- Part of a clamp that lifts layers of pavers: it holds one end of the rod on which a side frame swings.
- Datum: the end of a 50 mm square cross beam, a tube with 3 mm walls and corners of 4.5 mm radius.
- The rod's centre is 40 mm beyond that end, level with the beam's middle.
- The rod is 20 mm thick, stands still and is slid in lengthwise through two lugs.
- The lug lies against the beam's outer face. The frame's end turns 1 mm beside it.
- Pull: up to 9 kN, outward along the beam.
- Cement dust and knocks from stones.
- 600 a year.

The pull runs along the beam, so a flat plate on the beam's outer face takes it in plain tension. I use 10 mm S355, laser cut.

The eye has a radius of 22 mm around a 20.3 mm hole. The remaining section is 23.7 × 10 mm, and 9 kN gives 38 MPa there. The rod doesn't turn, so the hole needs no reaming, and 0.3 mm of clearance lets the rod slide through both lugs.

The tail reaches 100 mm from the rod's centre and so overlaps the beam by 60 mm. It narrows from 39 mm at the beam's end to 32 mm at its tip, which leaves 5.4 to 9 mm of the beam's face above and below. The tube's rounded corner takes 4.5 mm of that, so at the beam's end only 0.9 mm is flat. A fillet weld with 3 mm legs on both edges still fits, as the corner falls away by only 0.5 mm under it. Two welds of 60 mm with a throat of 2.1 mm carry the 9 kN at 36 MPa.

The model, in OpenSCAD:

```openscad
// Hinge lug. The origin is the rod's centre, midway through the plate; the beam's end is at x = -40.

$fn = 96;

HINGE_BAR = 20;
LUG_T = 10;
eps = 0.01;

difference() {
    linear_extrude(LUG_T, center = true)
        hull() {
            circle(22);
            polygon([[0, 0], [-100, 16], [-100, -16]]);
        }
    cylinder(h = LUG_T + 2 * eps, r = HINGE_BAR / 2 + 0.15, center = true);
}
```
